This part forms the top and both sides of a robot's front compartment, 740 mm wide, between end walls whose edges are 294 mm apart and rounded to 20 mm. Datum is the front edge at mid-width on the top face. The far side reaches 520 mm down to the deck. On the near side a hatch begins 314 mm down. A tank lid, 248 mm front to back and 400 wide, lies from 21 to 269 mm behind the datum, centred 60 mm toward the far side. Its rear hinges need a 5 mm gap. A recessed stop button with a 58 mm cup sits in the near side, 146 mm back and 142 down. Paint gets spilt here. The lid weighs 1.6 kg. 100 are needed each year.

Making top and sides from one piece leaves no seam along the upper edges, where spilt paint runs off. I bend 1.5 mm DC01 twice, in steps, to the 20 mm outside radius of the end walls. It can then be welded to them and powder-coated with them.

The legs differ. The far one is 520 mm long and the near one 312, which leaves a 2 mm gap above the hatch.

The lid opening is 255 x 404 mm: the lid, plus 2 mm at the front and sides and 5 at the hinges. This leaves strips of only 19 and 20 mm in front and behind. They are weak in the loose sheet, but the end walls are welded along both edges and hold them. The lid's weight is then no concern.

The stop button's cup gets a 58 mm round hole, cut by the laser in the same flat blank.

The model, in FreeCAD:

```python
"""Hood. The origin is on the floor under the robot, so the datum lies at (-441, 0, 850); the front is -x, the near side -y, and z points up."""

import math

import FreeCAD as App
import Part
from FreeCAD import Vector

FRONT_X = -467
SPLIT_X = -120
HALF = 370
DECK_Z = 330
HOOD_Z = 850
EDGE_R = 20
SKIN = 1.5
GAP = 2
HOOD_BACK_X = SPLIT_X - 1
HOOD_LIP = 26
HOOD_X0, HOOD_X1 = FRONT_X + HOOD_LIP, HOOD_BACK_X - HOOD_LIP
HATCH_Z = 538
STOP_X, STOP_Z, STOP_D = -295, 708, 58
HINGE_GAP = 5
LID_X0, LID_X1, LID_Y, LID_W = -420, -172, 60, 400


def line(a, b):
    return Part.LineSegment(Vector(HOOD_X0, *a), Vector(HOOD_X0, *b)).toShape()


def bend(a, b, side, r):
    """A quarter arc from a to b about the centre of the bend on the given side (1 or -1)."""
    k = r * math.sqrt(0.5)
    middle = Vector(HOOD_X0, side * (HALF - EDGE_R + k), HOOD_Z - EDGE_R + k)
    return Part.Arc(Vector(HOOD_X0, *a), middle, Vector(HOOD_X0, *b)).toShape()


# The section of the bent sheet, up the far side, over the top and down the near side, then back along the inside
inside, under = HALF - SKIN, HOOD_Z - SKIN
bend_y, bend_z = HALF - EDGE_R, HOOD_Z - EDGE_R
section = Part.Wire([
    line((HALF, DECK_Z), (HALF, bend_z)),
    bend((HALF, bend_z), (bend_y, HOOD_Z), 1, EDGE_R),
    line((bend_y, HOOD_Z), (-bend_y, HOOD_Z)),
    bend((-bend_y, HOOD_Z), (-HALF, bend_z), -1, EDGE_R),
    line((-HALF, bend_z), (-HALF, HATCH_Z)),
    line((-HALF, HATCH_Z), (-inside, HATCH_Z)),
    line((-inside, HATCH_Z), (-inside, bend_z)),
    bend((-inside, bend_z), (-bend_y, under), -1, EDGE_R - SKIN),
    line((-bend_y, under), (bend_y, under)),
    bend((bend_y, under), (inside, bend_z), 1, EDGE_R - SKIN),
    line((inside, bend_z), (inside, DECK_Z)),
    line((inside, DECK_Z), (HALF, DECK_Z)),
])
hood = Part.Face(section).extrude(Vector(HOOD_X1 - HOOD_X0, 0, 0))

# Lid opening, with rounded corners
opening = Part.makeBox(
    LID_X1 + HINGE_GAP - (LID_X0 - GAP), LID_W + 2 * GAP, SKIN + 2,
    Vector(LID_X0 - GAP, LID_Y - LID_W / 2 - GAP, HOOD_Z - SKIN - 1),
)
corners = [e for e in opening.Edges if e.BoundBox.ZLength > SKIN + 1]
opening = opening.makeFillet(1.5, corners)

# Stop button hole in the near side
stop = Part.makeCylinder(STOP_D / 2, SKIN + 2, Vector(STOP_X, -HALF - 1, STOP_Z), Vector(0, 1, 0))

result = hood.cut(opening).cut(stop)
Part.show(result)
```
